This part joins a servo's output to the next limb bracket in the arms and legs of a 2.2 kg walking robot. Six are needed for the one robot we build a year.

Take the outer face of the servo's disc horn as datum, on the output axis. The horn is 20 mm across, with four M3 threads on a 14 mm circle and a centre screw that has to be driven from outside. On the same axis, 54.1 mm behind the datum, is the flange face of an idler bearing, 3 x 8 x 4 mm with a 9.5 mm flange; its barrel points toward the servo. The servo and its holder fill the space between, and their corners sweep a radius of 41.7 mm as the joint swings up to 80 degrees either way.

The next bracket bolts on square to the limb, centred 26 mm behind the datum, with four M3 on a 14 mm circle. Its face may lie up to 60 mm from the axis. A stalled servo gives 0.9 N m. Servo leads must be tied down on the way past.

Horn and bearing face each other across the servo, so the part is a U: two legs and a web, laser cut from 2 mm 5052 aluminium and folded twice. It is 56 mm across the outside. One leg lies on the horn, and the other's outer face takes the bearing's flange.

The web's outer face is 52 mm from the axis. Inside it, 2 mm of sheet and up to 4 mm of nut and screw tip leave 52 - 6 - 41.7 = 4.3 mm to the swept corners.

Both pivot bores are reamed to 8 mm. Either one seats the bearing, and the other passes the horn's centre screw, so the part has no left or right hand.

Legs and web are 25 mm wide, which covers the 20 mm horn. At stall the horn's leg twists the web; at its 3.2 mm side hole that gives 3 x 900 / (21.8 x 2²) = 31 MPa, far below yield. The two side holes in the web can take a cable tie. Each leg has two further 3.2 mm holes.

The model, in CadQuery:

```python
"""Long U. The output axis is z and the web lies toward +x. The origin is midway between the legs, so the horn's outer face, the brief's datum, is at z = 26."""

import cadquery as cq

T, BEND_R = 2, 2  # sheet and inside bend radius
BEND = T + BEND_R  # outer face to the start of a bend
WIDTH = 25
BORE, BOLT_CIRCLE, BOLT_HOLE = 8, 14, 3.2
U_SPAN = 56
LONG_U = 52
LEG_HOLES, WEB_HOLE = (18, 34.5), 18.3
SEAT = 8  # reamed H7: the bearing slips in, and its screw and flange locate it


def pattern(body, bore=BORE):
    """The kit's pattern, which is that of a 25T disc horn, as holes about the workplane's origin."""
    return (
        body.pushPoints([(0, 0)])
        .hole(bore)
        .polarArray(BOLT_CIRCLE / 2, 0, 360, 4)
        .hole(BOLT_HOLE)
    )


def round_leg(reach):
    """A strip with a round end about the origin, running to x = reach."""
    return (
        cq.Workplane("XY", origin=(0, 0, -U_SPAN / 2))
        .moveTo(0, -WIDTH / 2)
        .lineTo(reach, -WIDTH / 2)
        .lineTo(reach, WIDTH / 2)
        .lineTo(0, WIDTH / 2)
        .threePointArc((-WIDTH / 2, 0), (0, -WIDTH / 2))
        .close()
    )


reach = LONG_U

inside = (
    cq.Workplane("XY", origin=(-WIDTH, 0, 0))
    .box(reach - T + WIDTH, 2 * WIDTH, U_SPAN - 2 * T, centered=(False, True, True))
    .faces(">X")
    .edges("|Y")
    .fillet(BEND_R)
)
bracket = round_leg(reach).extrude(U_SPAN).faces(">X").edges("|Y").fillet(BEND).cut(inside)

# either pivot bore seats an F693 bearing
legs = cq.Workplane("XY", origin=(0, 0, U_SPAN / 2))
bracket = (
    pattern(bracket.copyWorkplane(legs), bore=SEAT)
    .pushPoints([(x, 0) for x in LEG_HOLES])
    .hole(BOLT_HOLE)
)

web = cq.Workplane(cq.Plane(origin=(reach, 0, 0), xDir=(0, 0, 1), normal=(1, 0, 0)))
bracket = (
    pattern(bracket.copyWorkplane(web))
    .pushPoints([(-WEB_HOLE, 0), (WEB_HOLE, 0)])
    .hole(BOLT_HOLE)
)

result = bracket
```
